This shell forms the heel and little-finger edge of a robot palm and backs a rubber grip pad; a held object presses on it with about 8 N, and 50 are needed a year. With the origin at the middle of the wrist, z up and the palm facing -y, it sits on a plate whose front is at y = -8, with screw holes from behind at (x, z) = (-25, 81) and (-8, 44), and it clears a 38 × 26 mm wrist bracket that reaches z = 34, the 7 mm screw head that stands 4 mm off the bracket's front at (x, z) = (-12.5, 16.5), and a finger fork 19.4 mm wide, pivoted at (-27, -3, 118) and leaning 4° outward, whose foot is 16 mm lower. The back cover's edge runs down the hand's side through (y, z) = (0, 93.5), (7.5, 80.5), (12.5, 56) and (8, 31), and the next palm shell begins at x = -16 at z = 91 and x = -7 at z = 69. Another has its lower edge from about (x, z) = (-2, 60) to (5, 54).

The shape is a free curve that turns from the palm round the edge of the hand. Sintered PA12 makes that in one piece at 50 a year, with the show face up.

The skin is 2.6 mm thick, because the pad sits in a recess 1 mm deep and 1.6 mm must remain under it. The fullest part of the heel stands at y = -23, where a wrapped object rests.

Two 8 mm posts run from the skin back to the plate and take M2 threaded inserts. The screws come from behind, so none shows on the gripping face, and the posts carry the 8 N straight into the plate.

The front rim is rounded to 1.2 mm. The shell keeps 0.3 mm off the wrist bracket and 0.6 mm off the side of the finger's fork. Its side edge runs about 1 mm short of the back cover, which leaves a visible, even seam down to z = 31; below that, at the wrist end, it opens to nearly 2 mm.

The model, in FreeCAD:

```python
"""Little lobe."""

import math
import FreeCAD as App
import Part
from FreeCAD import Vector

WALL = 2
PLAY = 0.3                              # between printed pieces that move
PAD_SUNK, PAD_GAP = 1, 0.6
INSERT_D, INSERT_L = 3, 3               # M2 heat-set
FORK_FOOT = -16
PLATE = (-8, -5)                        # front and back of the palm frame's plate

# rows, (x, z) outline, pad, screws
rows = ((16, -22.5, 14, -16.5, 26, 4, 5.5, 8), (25, -25, 15, -18.5, 26, 4, 4.2, 8), (36, -30, 17, -21, 28, 4, 3.2, 8), (55, -38, 18, -23, 30, 4, 3, 8),
        (80, -42.5, 8, -21.5, 32, 4, 3.8, 8), (100, -41.5, 2, -19.5, 32, 4, 5.5, 8), (112, -40.5, 0, -19, 32, 4, 6, 8))
edge = [(-50, 112, 0), (-38, 112, 0), (-37, 100.7, 0), (-23, 101.3, 1.5), (-21, 95), (-18.5, 81), (-12, 67), (-3, 58), (9.5, 49.5, 4),
        (4.5, 40), (-1, 29), (-7, 21.5), (-19, 19.5, 4), (-28, 31), (-50, 34, 0)]
pad = [(-31, 98.5, 1), (-24.8, 98.5, 1), (-21, 81), (-14, 66), (-5, 56.5), (3.5, 50.5, 3), (-2.5, 39), (-9, 30, 4), (-20, 39), (-27, 56), (-29.5, 80)]
screws = [(-25, 81), (-8, 44)]

LOBE_EDGE = 1.2
LOBE_SEAM = [(-30, 10, 0), (7, 10, 0), (7, 31), (11, 42), (11.5, 56), (10, 70), (6.5, 80), (-1, 93), (-8.5, 104.5), (-14.5, 110.5, 1), (-30, 110.5, 0)]
EAR = (10.3, 16.3)
BRACKET = (38, 26)
BRACKET_Z = (11, 34)


def spline(points, start, end):
    """A cubic edge through points at parameters 0, 1, 2..., with the given derivatives at its ends."""
    inner, last = list(points), len(points) - 1
    for _ in range(40):
        inner[0] = (points[0] * 3 + start - inner[1]) / 2
        for k in range(1, last):
            inner[k] = (points[k] * 6 - inner[k - 1] - inner[k + 1]) / 4
        inner[last] = (points[last] * 3 - end - inner[last - 1]) / 2
    poles = [points[0], points[0] + start / 3, *inner[1:-1], points[last] - end / 3, points[last]]
    curve = Part.BSplineCurve()
    curve.buildFromPolesMultsKnots(poles, [4] + [1] * (last - 1) + [4], [float(k) for k in range(last + 1)], False, 3)
    return curve.toShape()


def section(z, x0, x1, y0, y1, n, mid):
    """The outline at height z, widest at y = mid. n (back, front): 2 an ellipse, 3 full, 6 nearly square."""
    x, half, edges = (x0 + x1) / 2, (x1 - x0) / 2, []
    for deep, power in zip((y1 - mid, y0 - mid), n):
        turns = [k * math.pi / 200 for k in range(201)]
        rise = [math.sin(t) ** (2 / power) if 0 < k < 200 else 0 for k, t in enumerate(turns)]
        fine = [Vector(x + half * math.copysign(abs(math.cos(t)) ** (2 / power), math.cos(t)), mid + deep * r, z) for t, r in zip(turns, rise)]
        run = [0]
        for a, b in zip(fine, fine[1:]):
            run.append(run[-1] + (b - a).Length)
        points = [fine[0]]
        for k in range(1, 12):
            s = run[-1] * k / 12
            i = max(j for j, length in enumerate(run) if length <= s)
            points.append(fine[i] + (fine[i + 1] - fine[i]) * ((s - run[i]) / (run[i + 1] - run[i])))
        points.append(fine[-1])
        way = Vector(0, math.copysign(run[-1] / 12, deep), 0)
        edges.append(spline(points, way, way * -1))
    return Part.Wire(edges)


def even(rows, count):
    """Rows at even steps, on curves that pass through the given ones and never overshoot them."""
    steps = [math.hypot(b[0] - a[0], max(abs(v - u) for u, v in zip(a[1:5], b[1:5]))) for a, b in zip(rows, rows[1:])]
    rates = [[(v - u) / h for u, v in zip(a, b)] for a, b, h in zip(rows, rows[1:], steps)]
    slopes = [rates[0], *([2 * p * q / (p + q) if p * q > 0 else 0 for p, q in zip(a, b)] for a, b in zip(rates, rates[1:])), rates[-1]]
    for i in range(count):
        s, k = i * sum(steps) / (count - 1), 0
        while k < len(steps) - 1 and s > steps[k]:
            s, k = s - steps[k], k + 1
        t, h = s / steps[k], steps[k]
        r = [(1 + 2 * t) * (1 - t) ** 2 * a + t * (1 - t) ** 2 * h * p + t * t * (3 - 2 * t) * b + t * t * (t - 1) * h * q
             for a, b, p, q in zip(rows[k], rows[k + 1], slopes[k], slopes[k + 1])]
        yield (*r[:5], (r[5], r[6]), r[7])


def body(rows, wall=0):
    """A smooth solid along Z through rows (z, x0, x1, y0, y1, n back, n front, mid).
    With wall: the room inside it, which runs past both ends."""
    if wall:
        near = [(rows[max(k - 1, 0)], rows[min(k + 1, len(rows) - 1)]) for k in range(len(rows))]
        rows = [[r[0], *(r[i] + wall * math.hypot(1, (b[i] - a[i]) / (b[0] - a[0])) * (1 if i % 2 else -1) for i in range(1, 5)), *r[5:]]
                for r, (a, b) in zip(rows, near)]
        rows[0][0] -= 1
        rows[-1][0] += 1
    return Part.makeLoft([section(*r) for r in even(rows, 12)], True, False, False, 8)


def unit(v):
    return v / v.Length


def outline(corners, grow=0):
    """A flat face through corners (u, v, radius); a corner with no radius is rounded as far as its sides allow."""
    corners = grown(corners, grow) if grow else corners
    points, count, arcs, edges = [Vector(c[0], c[1], 0) for c in corners], len(corners), [], []
    sides = [(points[k - 1] - at, points[(k + 1) % count] - at) for k, at in enumerate(points)]
    halves = [back.getAngle(on) / 2 for back, on in sides]
    wanted = [(c[2] / math.tan(h) if len(c) > 2 else 1000) * (h < 1.56) for c, h in zip(corners, halves)]
    for k, (at, (back, on), half) in enumerate(zip(points, sides, halves)):
        reach = min(wanted[k], *(side.Length - min(wanted[j % count], side.Length / 2) for side, j in ((back, k - 1), (on, k + 1))))
        middle = at + unit(unit(back) + unit(on)) * (reach * (1 - math.sin(half)) / math.cos(half)) if reach else None
        arcs.append((at + unit(back) * reach, middle, at + unit(on) * reach))
    for (start, middle, end), (following, _, _) in zip(arcs, arcs[1:] + arcs[:1]):
        if middle is not None:
            end = following if (following - end).Length < 0.05 else end
            edges.append(Part.Arc(start, middle, end).toShape())
        if (following - end).Length > 1e-6:
            edges.append(Part.LineSegment(end, following).toShape())
    return Part.Face(Part.Wire(edges))


def grown(corners, by):
    """The corners of an outline that lies so much further out."""
    points, out = [Vector(c[0], c[1], 0) for c in corners], []
    way = math.copysign(1, sum(a.cross(b).z for a, b in zip(points, points[1:] + points[:1])))
    for k, corner in enumerate(corners):
        a, b = unit(points[k] - points[k - 1]), unit(points[(k + 1) % len(points)] - points[k])
        at = points[k] + (a + b).cross(Vector(0, 0, way)) * (by / (1 + a.dot(b)))
        out.append((at.x, at.y, *(r and max(r + by * math.copysign(1, a.cross(b).z * way), 0.2) for r in corner[2:])))
    return out


def side_profile(corners, x0, x1):
    """A (y, z) outline extruded from x0 to x1."""
    face = outline(corners)
    face.Placement = App.Placement(Vector(x0, 0, 0), App.Rotation(Vector(1, 1, 1), 120))
    return face.extrude(Vector(x1 - x0, 0, 0))


def front_profile(corners, y0, y1, grow=0):
    """An (x, z) outline extruded from y0 to y1."""
    face = outline(corners, grow)
    face.Placement = App.Placement(Vector(0, y0, 0), App.Rotation(Vector(1, 0, 0), 90))
    return face.extrude(Vector(0, y1 - y0, 0))


def block(x, y, z):
    """A box between the two limits of each axis."""
    return Part.makeBox(x[1] - x[0], y[1] - y[0], z[1] - z[0], Vector(x[0], y[0], z[0]))


def boss(start, end, d):
    """A cylinder between two points."""
    way = Vector(*end) - Vector(*start)
    return Part.makeCylinder(d / 2, way.Length, Vector(*start), way)


FORK = App.Placement(Vector(-27, -3, 118), App.Rotation(Vector(0, 1, 0), -4))   # knuckle, splay

skin = body(rows)

pad_recess = front_profile(pad, PLATE[0] - 30, PLATE[0], PAD_GAP).cut(skin.translated(Vector(0, PAD_SUNK, 0)))

room = front_profile(edge, -30, PLATE[0], -WALL)
room = room.fuse(block((-60, 20), (PLATE[0], 40), (BRACKET_Z[1] - 4, 120)))
room = room.common(body(rows, WALL + 0.6))
for x, z in screws:
    room = room.cut(boss((x, PLATE[0], z), (x, -30, z), 8))

lobe = front_profile(edge, -30, 20).common(skin)
front = max((f for f in lobe.Faces if isinstance(f.Surface, Part.BSplineSurface)), key=lambda f: f.Area)
rim = [e for e in front.Edges if e.CenterOfMass.x > edge[2][0] and e.CenterOfMass.z > BRACKET_Z[1] + 2]
lobe = lobe.makeFillet(LOBE_EDGE, rim)
lobe = lobe.cut(room).cut(pad_recess)
lobe = lobe.common(side_profile(LOBE_SEAM, -55, 20))
lobe = lobe.cut(block((-EAR[0], 20), (-10.6, 20), (FORK_FOOT - 0.2, 20)).transformed(FORK.toMatrix()))
lobe = lobe.cut(block((-BRACKET[0] / 2 - PLAY, 30), (-BRACKET[1] / 2 - PLAY, 30), (0, BRACKET_Z[1] + PLAY)))
for x, z in screws:
    lobe = lobe.cut(boss((x, PLATE[0], z), (x, PLATE[0] - INSERT_L - 1, z), INSERT_D))

result = lobe
Part.show(result)
```
